- Purpose: lets an M10 bolt be tightened through a hollow aluminium beam without crushing it.
- Beam: 60 mm high, walls 4 mm thick. The bolt runs through it from top to bottom.
- The hole in the upper wall may be opened to 16.5 mm. The lower wall has an 11 mm hole and rests on a solid plate.
- On top there is either a flat plate or the bolt's own head, 16 mm across. It should bear on this part, level with the beam's top.
- Bolt tension: limited to 18 kN.
- Dropped in from above at assembly.
- Damp indoor air.
- 3,200 a year.

The bolt's pull should go down a strut and not through the beam's side walls. A length of steel tube is that strut. S235 tube is sawn to length and zinc-plated, with no further shaping.

It stands on the lower wall and ends level with the top, so it is 60 − 4 = 56 mm long. The lower wall is then simply pinched between sleeve and plate.

The bore is 11 mm, to clear the bolt. Outside, 16 mm matches the bolt head and drops through the opened hole with 0.5 mm to spare. That leaves 106 mm² of steel, and 18 kN puts 170 MPa on it, below the 235 MPa yield. The tension limit matters: a fully tightened 8.8 bolt, at about 27 kN, would go past it.

CAD program (FreeCAD, mm):

```python
"""Beam sleeve."""

import FreeCAD as App
import Part
from FreeCAD import Vector

CLEARANCE = {3: 3.4, 4: 4.5, 5: 5.5, 6: 6.6, 8: 9, 10: 11, 12: 13.5, 16: 17.5, 20: 22, 24: 28}

CROSS_BEAM = (60, 50, 720)
CROSS_WALL = 4
SLEEVE_D, SLEEVE_L = 16, CROSS_BEAM[0] - CROSS_WALL  # stands on the beam's lower wall and takes the bolt's pull
bore = CLEARANCE[10]

sleeve = Part.makeCylinder(SLEEVE_D / 2, SLEEVE_L)
result = sleeve.cut(Part.makeCylinder(bore / 2, SLEEVE_L + 2, Vector(0, 0, -1)))
Part.show(result)
```
